In a robotic mower, this part joins a wheel's gear motor to the housing of the wheel bearings, outside the chassis wall. 40,000 are needed a year.

All positions are from the motor's axis, x along the chassis:
- Gear motor on the inner face: pilot 25 mm across and 2.5 mm high; four M4 threads, 8 mm deep, on a 35 mm circle at 45°.
- Bearing housing on the outer face: two cast pins, 5 mm across and 2.5 mm long, at x = ±30. They set the housing's centre; their spacing varies a little.
- Four 4.8 mm screws pass through to the chassis at x = ±31, y = ±17.
- An O-ring seals on each face: 41 to 47 mm across inside, 47 to 51 mm outside.
- Motor torque: 6 N m at peak.
- The flat on the chassis wall is 82 x 62 mm.
- Splashed with water and wet grass.

Everything here is a hole pattern in a flat face, so I stamp it from galvanised DX51D sheet in a progressive die; 40,000 a year pays for one.

At 3 mm the sheet takes in the full 2.5 mm of both the pilot and the pins, so neither meets the part behind. The torque puts 6000 / 17.5 / 4 = 86 N on each motor screw, or 86 / (4 × 3) = 7 MPa on the hole's edge.

The centre hole is 25.1 mm, close to the pilot. One pin has a round 5.1 mm hole. The other has a slot 1 mm longer along x, so the pair fixes position and angle without fighting over spacing. Motor holes are 4.3 mm and chassis holes 5.5 mm, since those screws don't locate anything.

The motor holes end at 19.7 mm radius and the slot begins at 27 mm, which leaves both O-rings unbroken metal. The outline is 78 x 56 mm with 10 mm corners.

The model, in FreeCAD:

```python
"""Motor plate."""

import math
import FreeCAD as App
import Part
from FreeCAD import Vector

DRIVE_SCREWS, DRIVE_PINS, DRIVE_PLATE, MOTOR_PCD, PLATE_T = (31, 17), 30, (39, 28), 35, 3
PIN_HOLE, PIN_SLOT = 5.1, 1  # one of the two holes is a slot, that much longer than wide


def drive_holes():
    return [(a * DRIVE_SCREWS[0], b * DRIVE_SCREWS[1]) for a in (1, -1) for b in (1, -1)]


def drive_outline():
    x, y = DRIVE_PLATE
    box = Part.makeBox(2 * x, 2 * y, PLATE_T, Vector(-x, -y, 0))
    corners = [e for e in box.Edges if e.BoundBox.ZLength > PLATE_T / 2]
    return box.makeFillet(10, corners)


def drive_pins():
    return [(-DRIVE_PINS, 0), (DRIVE_PINS, 0)]


def hole(x, y, radius):
    return Part.makeCylinder(radius, 10, Vector(x, y, -5))


def slot(x, y, length, width):
    """A slot along x; length is between the centres of its ends."""
    h, r, z = length / 2, width / 2, -5
    a, b = Vector(x - h, y - r, z), Vector(x + h, y - r, z)
    c, d = Vector(x + h, y + r, z), Vector(x - h, y + r, z)
    wire = Part.Wire([
        Part.LineSegment(a, b).toShape(),
        Part.Arc(b, Vector(x + h + r, y, z), c).toShape(),
        Part.LineSegment(c, d).toShape(),
        Part.Arc(d, Vector(x - h - r, y, z), a).toShape(),
    ])
    return Part.Face(wire).extrude(Vector(0, 0, 10))


cuts = [hole(0, 0, 12.55)]
for angle in (45, 135, 225, 315):
    a = math.radians(angle)
    cuts.append(hole(MOTOR_PCD / 2 * math.cos(a), MOTOR_PCD / 2 * math.sin(a), 2.15))
for x, y in drive_holes():
    cuts.append(hole(x, y, 2.75))
cuts.append(hole(*drive_pins()[0], PIN_HOLE / 2))
cuts.append(slot(*drive_pins()[1], PIN_SLOT, PIN_HOLE))

plate = drive_outline().cut(cuts)

result = plate
Part.show(result)
```
